Halfway up a mobile robot's base, this piece carries the navigation equipment and holds the tops of four suspension posts, each of which pushes sideways with up to 50 N fore and aft and 30 N across. From the middle of the base, x right and y forward, the posts have 8 mm spigots 1.8 mm long at (±90, ±45), each with an M5 flange bolt from above, and M5 deck posts clamp it at (±145, ±100); a computer needs M4 threads at x −46 and 70, y ±76, a hood needs them at (±110, 118), and a lidar takes three M3 screws from below on a 56 mm circle round (0, 180). Leads pass in 25 mm grommets at (±45, −112) and (100, 88) and a hose in a 20 mm one at (−67, 56), while more leads rise behind y −140; covers stand at x ±178.5 and y 228.5, and 200 are needed a year.

All the neighbours meet this piece on one level, and the posts push in its plane, where a flat sheet is stiff. So it is a 2 mm DC01 plate, laser-cut without a bend and powder coated.

It is 354 mm wide and ends at y 227, which leaves 1.5 mm to the covers at the sides and the front. At the rear it stops at y −135, so the leads behind it rise freely.

The post seats are laser-cut at 7.7 mm and reamed to 8 mm in a jig after coating, because the spigots carry the side load and the posts must stand parallel. Powder in a finished seat would keep its spigot out. At 2 mm the plate is just thicker than the 1.8 mm spigots, so each bolt clamps the plate and does not bottom on the post. Computer and hood screw into clinch nuts pressed in from below, which need no second hand. The lidar has plain 3.4 mm holes, as its threads are its own.

CAD program (CadQuery, mm):

```python
"""Shelf."""

import math
import cadquery as cq

SHEET = 2
EDGE_BREAK = 0.3  # brushed onto the cut edges of the panels that a hand meets, but for small round holes
CLEAR = {3: 3.4, 4: 4.5, 5: 5.5, 6: 6.6, 8: 9}  # ISO 273 clearance holes
CLINCH = {3: (4.2, 6.3, 1.5), 4: (5.4, 7.9, 2), 5: (6.4, 8.7, 2)}  # self-clinching nut: shank, body, height
GROMMET_HOLE = 20
WIDE_GROMMET = 25
POST_AT = (145, 100)
SHELF_W, SHELF_REAR, SHELF_FRONT = 354, -135, 227
SHELF_GROMMETS = ((-45, -112), (45, -112), (100, 88))
HOOD_SCREW = (110, 118)
LIDAR_Y = 180
LIDAR_PCD = 56
COMPUTER_X = 12
COMPUTER_SCREW = (58, 76)
GUIDE_X = 90
GUIDE_Y = 45
GUIDE_PILOT = 8
FITTING_Y = 56
OVERFLOW_X = -67


def pair(x, y):
    return [(-x, y), (x, y)]


def corners(x, y):
    return pair(x, -y) + pair(x, y)


def shifted(points, x=0, y=0):
    return [(px + x, py + y) for px, py in points]


def on_circle(d, count, start=0):
    return [(d / 2 * math.cos(a), d / 2 * math.sin(a)) for a in (math.radians(start + 360 * k / count) for k in range(count))]


POSTS = corners(*POST_AT)
GUIDES = corners(GUIDE_X, GUIDE_Y)
COMPUTER_SCREWS = shifted(corners(*COMPUTER_SCREW), COMPUTER_X)
SHELF_SCREWS = COMPUTER_SCREWS + pair(*HOOD_SCREW)
LIDAR_SCREWS = shifted(on_circle(LIDAR_PCD, 3, 90), y=LIDAR_Y)
OVERFLOW_AT = (OVERFLOW_X, FITTING_Y)

# small round holes stay square, as clinch nuts need them
result = (
    cq.Workplane("XY")
    .moveTo(0, (SHELF_REAR + SHELF_FRONT) / 2)
    .rect(SHELF_W, SHELF_FRONT - SHELF_REAR)
    .extrude(SHEET)
    .edges("|Z").fillet(4)
    .faces("<Z or >Z").edges().chamfer(EDGE_BREAK)
    .faces(">Z").workplane(origin=(0, 0, 0))
    .pushPoints(POSTS).hole(CLEAR[5])
    .pushPoints(GUIDES).hole(GUIDE_PILOT)
    .pushPoints(SHELF_SCREWS).hole(CLINCH[4][0])
    .pushPoints(LIDAR_SCREWS).hole(CLEAR[3])
    .pushPoints(SHELF_GROMMETS).hole(WIDE_GROMMET)
    .pushPoints([OVERFLOW_AT]).hole(GROMMET_HOLE)
)
```
